The end of a robot joint's round housing needs a cover over the drive electronics. The housing is 150 mm outside and 143 inside, and its rim is cut at a slant of 14°. The datum is where the rim's plane crosses the joint's axis. A foam gasket lies on the rim, 1.4 mm thick when squeezed. Six posts with M3 threads stand inside on a 63 mm radius, 60° apart, their tops 12.8 mm above the datum. Two of them stand on the diameter where the slanted rim is level. Boards and wires stay within 134 mm diameter and 8 mm above the datum. The joint has to keep out dust and splashes (IP54). People may bump into it, so nothing sharp may stand out. Service staff take it off to reach the brake. Each arm has two, which makes 200 a year.

A thin dome with bosses inside would be mostly chips if milled. Moulding in PC-ABS gives it in one shot, and the alloy takes knocks. The lid parts along its own slanted rim, so a plain two-part tool is enough, and 1° of draft, 0.6° on the ribs, lets it go.

The wall is 2.5 mm. The dome rises 9 mm above the rim's highest point, with its edge well rounded for people. A bead round the rim, 1 mm proud, stiffens it where the gasket pushes. Square, its two outer edges would be too sharp for people to bump into, so both have a radius of 0.5 mm. The tool parts where the bead is widest, just above the rim's face, or the lower radius would lock the lid in it.

Six bosses reach down to the posts, each with a 3 mm floor. The screws seat there, so the posts and not the torque set the gasket's squeeze. Their heads sit deep in 7.2 mm pockets. The pockets are open to splashes, and under plain screws the six 3.4 mm holes in their floors would let water in behind the gasket and miss IP54. So each screw has an M3 bonded sealing washer under its head, at most 7 mm across to go into the pocket. With a washer 1 mm thick, an M3x8 screw still has 8 - 3 - 1 = 4 mm of thread in the post.

Four ribs reach 2.5 mm below the rim's plane into the housing, with 0.3 mm of play. They centre the lid before the first screw goes in.

CAD program (build123d, mm):

```python
"""Large lid. z = 0 is the housing's output end, 145.3 below the datum where the rim's plane crosses the axis; the rim rises toward +y."""

from dataclasses import dataclass
from math import cos, radians, sin, tan
from build123d import *

PITCH = {3: 0.5, 4: 0.7, 5: 0.8, 6: 1.0, 8: 1.25, 10: 1.5, 16: 2.0, 25: 1.5}  # M25 is the fine thread of glands
TAP_DRILL = {3: 2.5, 4: 3.3, 5: 4.2, 6: 5.0, 8: 6.8, 16: 14.0, 25: 23.5}
CLEARANCE = {3: 3.4, 4: 4.5, 5: 5.5, 6: 6.6, 8: 9.0, 10: 11.0, 16: 17.5}
SUNK_HEAD = 2.24  # ISO 10642, times the thread
SUNK_BY = 0.2  # a countersunk head lies this far under the face
POINT = 0.3  # height of a drill's point, times its diameter
LEAD_IN = 0.5
GAP = 1  # between a housing and the port that it turns on


@dataclass(frozen=True)
class Joint:
    """One size of joint. Heights count from the housing's output end toward the lid; the port looks along +y."""

    name: str
    od: float
    wall: float
    out: float  # output end to the port's axis
    port: float  # joint axis to the port's face
    slant: float  # of the lid's seam
    crown: float  # lid above the seam's highest point
    spigot: float
    grip: float  # spigot's length in the port
    band: float
    radial: tuple  # screws round the port: thread, length, count
    flange: tuple  # reducer: diameter, thickness, bolt circle, thread, length, count
    body: tuple  # reducer: diameter, seat's height, length past the seat
    output: tuple  # reducer: diameter, bolt circle, thread, length, count
    shaft: tuple  # reducer: bore, diameter, input collar, its bolt circle, thread, input end's height
    stator: tuple  # diameter, bore, stack, end windings' height, slots
    rotor_bore: float
    bearing: tuple  # behind the rotor: bore, diameter, width
    steady: tuple  # bearing between the rotor's carrier and the cable tube: bore, diameter, width
    can: float
    tube: tuple  # cable tube: diameter, wall
    way: float  # for the leads, through the can
    post_r: float
    post_angles: tuple
    lid_post: float

    @property
    def bore(self):  # room for the reducer's flange, and for the can's plate
        return self.flange[0] + 1

    @property
    def screws_back(self):  # from a port's face to its radial screws
        return self.band / 2

    @property
    def back(self):  # of the output flange, on the floor of its port
        return -GAP - self.grip - LEAD_IN

    @property
    def ring_top(self):  # of the ring that the reducer is screwed to
        return self.body[1] + 3 * self.flange[3] + 2

    @property
    def rotor_z(self):
        return self.shaft[5] + 0.5

    @property
    def stack_z(self):
        return self.rotor_z + MAGNET_OVER

    @property
    def ledge(self):
        return self.stack_z + self.stator[2] + self.stator[3] + 1.5

    @property
    def plate_top(self):
        return self.ledge + self.bearing[2] + BEARING_LIP

    @property
    def encoder_z(self):  # top of carrier, cable tube and both encoder tracks
        return self.plate_top + DISC_UP

    @property
    def board_z(self):
        return self.plate_top + BOARD_POST

    @property
    def board_r(self):
        return self.post_r + 4

    @property
    def tail(self):  # the rotor carrier's end, under star and encoder
        return self.bearing[0] - 3

    @property
    def pin_r(self):
        return self.bearing[0] / 2 + 8

    @property
    def seam_z(self):  # where the lid's seam crosses the axis
        return self.out + self.od / 2 + 1.5 - self.od / 2 * tan(radians(self.slant))

    @property
    def top(self):
        return self.out + self.od / 2 + 1.5 + self.crown

    @property
    def lid_seat(self):  # under the lid's screw heads
        return self.board_z + BOARD_T + self.lid_post + LID_BOSS


LARGE = Joint("Large", 150, 5, 87.5, 87.5, 14, 9, 134, 12, 11, (4, 16, 24), (142, 11, 132, 5, 20, 12), (115, 25, 32.5), (97, 72, 5, 14, 12),
              (36, 44, 54, 44, 4, 64.5), (115, 87, 25, 6.5, 24), 72, (60, 78, 10), (40, 52, 7), 123, (30, 1.5), 18, 63, (0, 60, 120, 180, 240, 300), 30)
LID_R = 9
MAGNET_OVER = 2
BEARING_LIP = 1.5
DISC_UP = 11
BOARD_POST, BOARD_T, LID_WALL, LID_BOSS, LID_DRAFT = 15, 1.6, 2.5, 3, 1
GASKET_GAP = 1.4
BEAD_R = 0.5  # of the bead's outer edges, where people may bump into them
X = Vector(1, 0, 0)
Z = Vector(0, 0, 1)


@dataclass(frozen=True)
class Holes:
    """Like holes: "plain", "tapped", "reamed", "sunk" for a countersunk screw or "wood" for a wood screw. Each spot is a mouth and the way in; d is the thread where a screw goes."""

    kind: str
    d: float
    depth: float
    spots: list
    blind: bool = False

    @property
    def drill(self):
        return TAP_DRILL[self.d] if self.kind == "tapped" else CLEARANCE[self.d] if self.head else self.d

    @property
    def drilled(self):  # depth of the drill's full diameter
        return self.depth + self.blind * (1.6 * PITCH[self.d] if self.kind == "tapped" else 0)

    @property
    def head(self):
        return {"sunk": SUNK_HEAD * self.d + 2 * SUNK_BY, "wood": 2 * self.d}.get(self.kind, 0)


def polar(r, angle, z=0):
    return Vector(r * cos(radians(angle)), r * sin(radians(angle)), z)


def circle_of(pcd, angles, z, way):
    return [(polar(pcd / 2, a, z), way) for a in angles]


def mouth(at, way):
    """The place of a screw that goes in at this mouth."""
    return Location(Plane(origin=at, z_dir=-way))


def drill(*patterns):
    """Cuts the holes out of the part that is being built."""
    for h in patterns:
        r = h.drill / 2
        side = [(h.head / 2, 0), (r, r - h.head / 2)] if h.head else [(h.d / 2, 0)]
        side += [(r if h.head else h.d / 2, -h.depth)]
        if h.drilled > h.depth:
            side += [(r, -h.depth), (r, -h.drilled)]
        tool = spun([(0, 0), *side, (0, -h.drilled - h.blind * POINT * h.drill)])
        with Locations(*[mouth(at, way) for at, way in h.spots]):
            add(tool, mode=Mode.SUBTRACT)


def outline(points, plane=Plane.XY):
    """A sketch of corners (u, v), or (u, v, radius) where they are rounded."""
    with BuildSketch(plane) as sketch:
        turn = sum(a[0] * b[1] - a[1] * b[0] for a, b in zip(points, [*points[1:], points[0]]))
        Polygon(*[p[:2] for p in (points if turn > 0 else points[::-1])], align=None)
        for u, v, r in (p for p in points if len(p) > 2):
            fillet(sketch.vertices().sort_by_distance((u, v, 0))[0], r)
    return sketch.sketch


def spun(profile):
    """A turned body from its half section (radius, z)."""
    with BuildPart() as body:
        revolve(outline(profile, Plane.XZ), Axis.Z)
    return body.part


def ring(inner, outer, low, high):
    return [(inner / 2, low), (outer / 2, low), (outer / 2, high), (inner / 2, high)]


def seam_plane(j):
    return Plane(origin=(0, 0, j.seam_z), x_dir=X, z_dir=(0, -sin(radians(j.slant)), cos(radians(j.slant))))


def lid_plane(j):
    return seam_plane(j).offset(GASKET_GAP)


def lid_cap(j, less):
    """The lid's dome, so much smaller all round; its wall has draft."""
    dome, r = j.od / 60, lambda z: j.od / 2 - less - (z - j.seam_z) * tan(radians(LID_DRAFT))
    low, rim = j.ledge - 10, j.top - dome - less
    with BuildPart() as cap:
        with BuildSketch(Plane.XZ) as half:
            with BuildLine():
                Polyline((0, j.top - less), (0, low), (r(low), low), (r(rim), rim))
                TangentArc((0, j.top - less), (r(rim), rim), tangent=(1, 0))
            make_face()
            fillet(half.vertices().sort_by_distance((r(rim), rim, 0))[0], min(j.crown, LID_R) - less)
        revolve(axis=Axis.Z)
    return cap.part


def over_posts(j, d, low, high):
    """A cone with draft over each post."""
    return [Pos(polar(j.post_r, a)) * spun([(0, low), (d / 2, low), (d / 2 + (high - low) * tan(radians(LID_DRAFT)), high), (0, high)]) for a in j.post_angles]


def lid_bosses(j):
    return over_posts(j, 11, j.lid_seat - LID_BOSS, j.top - j.od / 60 - 1.2)


def lid_pockets(j):
    return over_posts(j, 7.2, j.lid_seat, j.top + 1)  # each takes a bonded sealing washer, at most 7 across, under the screw's head


def lid_bead(j):
    with BuildPart() as bead:
        add(lid_cap(j, -1))
        split(bisect_by=lid_plane(j).offset(LID_WALL), keep=Keep.BOTTOM)
    return bead.part


def lid_ribs(j):
    """Their feet centre the lid in the housing."""
    pilot = j.bore / 2 - 0.3
    with BuildPart() as rim:
        add(spun(ring(2 * pilot, j.od + 10, 0, j.top)))
        split(bisect_by=lid_plane(j), keep=Keep.BOTTOM)
    with BuildPart() as ribs:
        with BuildSketch(Plane.XY.offset(j.top)):
            with PolarLocations(pilot + 2, 4, 45):
                Rectangle(9, 1.9)
        extrude(amount=j.ledge - j.top, taper=0.6 * LID_DRAFT)
        add(lid_cap(j, 1), mode=Mode.INTERSECT)
        split(bisect_by=seam_plane(j).offset(-LID_WALL), keep=Keep.TOP)
        add(rim.part, mode=Mode.SUBTRACT)
    return ribs.part


def lid_holes(j):
    return Holes("plain", CLEARANCE[3], LID_BOSS, circle_of(2 * j.post_r, j.post_angles, j.lid_seat, -Z))


j = LARGE

with BuildPart() as lid:
    add([lid_cap(j, 0), lid_bead(j)])
    add(lid_cap(j, LID_WALL), mode=Mode.SUBTRACT)
    split(bisect_by=lid_plane(j), keep=Keep.TOP)
    fillet([edge for face in lid.faces().filter_by(GeomType.PLANE) for edge in face.outer_wire().edges()], BEAD_R)  # so far only the bead has flat faces
    add([lid_ribs(j), *lid_bosses(j)])
    add(lid_pockets(j), mode=Mode.SUBTRACT)
    drill(lid_holes(j))

result = lid.part
```
